- Joins the four handle levers of a four-pole circuit breaker, so that one hand movement switches every pole. It is also the grip.
- Levers: on one axle, 18 mm apart. Each is 7.8 mm wide along the axle and 3.1 mm thick, thinning to 2.9 mm across that width. The tips are round about a point 11.8 mm from the axle, and each has a 1.3 mm cross hole there.
- The bar must not rock on the levers. They swing through 80°, half of it to either side of straight out from the case.
- Behind it, the case front is a barrel of 9.3 mm radius about the axle. Above and below the barrel the front is flat, 5 mm out from the axle.
- Room: 36 mm to either side of the middle, and 26 mm out from the axle.
- Load: 50 N from a finger, anywhere along the bar. Each lever resists a quarter of it.
- It must insulate and resist burning, at -25 to 55 °C.
- 300,000 a year.

A pin through the four tips would hold the bar but let it rock, so the bar is a channel that also grips the levers' flanks, with 0.08 mm of play at their thick end. One channel, 62.1 mm long, takes all four levers. Its closed ends leave 0.15 mm beside the outer two and so locate the bar sideways.

It is injection moulded in flame-retardant PA6-GF30. The channel opens towards the axle, so a plain core forms it, and slides form the pin holes in the ends. The wall is 1.47 mm at the sides and round the top. A 50 N push in the middle, with a quarter resisted at each lever, gives 12.5 x (9 + 27) / 23 mm³ = 20 MPa.

A push over an outer lever is worse, and sets the bar's thickness of 6.2 mm. If that lever alone keeps the bar square, the other three give 12.5 x (18 + 36 + 54) = 1350 N·mm, and the stress is 1350 / 23 mm³ = 59 MPa. Damp PA6-GF30 breaks at about 100 MPa, and at less when warm. A bar 5.2 mm thick, with a wall of 0.97 mm, would be too weak there, at 1350 / 13 mm³ = 104 MPa. At the ends of the swing the back edges of the thicker bar still clear the flat front by 0.36 mm.

The back stands 9.6 mm from the axle, 0.3 mm clear of the barrel. The 1.2 mm pin is riveted over in counterbores 1.2 mm deep, so its heads stay below the ends. The top is rounded to 3.1 mm for the finger.

The model, in OpenSCAD:

```openscad
// Tie bar. A channel over the four levers, about the axis of its pin.

$fn = 96;
eps = 0.01;

POLES = 4;
PITCH = 18;
BULGE_R = 9.3;
DRUM_W = 7.8;
LEVER_T = 3.1;
BAR_AT = 11.8;
BAR_T = 6.2;
BAR_L = POLES * PITCH - 2;
BAR_PIN_D = 1.2;
BAR_BACK = BAR_AT - BULGE_R - 0.3;
CHANNEL_L = (POLES - 1) * PITCH + DRUM_W + 0.3;
BAR_SINK = 1.2;
BAR_HEAD_D = 2;
BAR_CHAMFER = 0.4;
BAR_PIN_DEPTH = 5;

// Round rod with chamfered ends
module rod() {
    rotate_extrude()
        polygon([
            [0, -BAR_L / 2],
            [BAR_T / 2 - BAR_CHAMFER, -BAR_L / 2],
            [BAR_T / 2, -BAR_L / 2 + BAR_CHAMFER],
            [BAR_T / 2, BAR_L / 2 - BAR_CHAMFER],
            [BAR_T / 2 - BAR_CHAMFER, BAR_L / 2],
            [0, BAR_L / 2]
        ]);
}

// Round front, flat back; the back edges of the ends stay sharp
module body() {
    intersection() {
        hull() {
            rod();
            translate([-BAR_T, 0, 0]) rod();
        }
        translate([-BAR_BACK, -BAR_T, -BAR_L])
            cube([BAR_BACK + BAR_T, 2 * BAR_T, 2 * BAR_L]);
    }
}

// Room for the levers, open at the back
module channel() {
    linear_extrude(height = CHANNEL_L, center = true) {
        circle(r = LEVER_T / 2 + 0.08);
        translate([-BAR_BACK - eps, -LEVER_T / 2 - 0.08])
            square([BAR_BACK + eps, LEVER_T + 0.16]);
    }
}

// Pin hole with a sink for the head, at the upper end
module pin_hole() {
    translate([0, 0, BAR_L / 2 - BAR_PIN_DEPTH])
        cylinder(r = BAR_PIN_D / 2 + 0.05, h = BAR_PIN_DEPTH + eps);
    translate([0, 0, BAR_L / 2 - BAR_SINK])
        cylinder(r = BAR_HEAD_D / 2 + 0.3, h = BAR_SINK + eps);
}

difference() {
    body();
    channel();
    for (way = [0, 1])
        mirror([0, 0, way]) pin_hole();
}
```
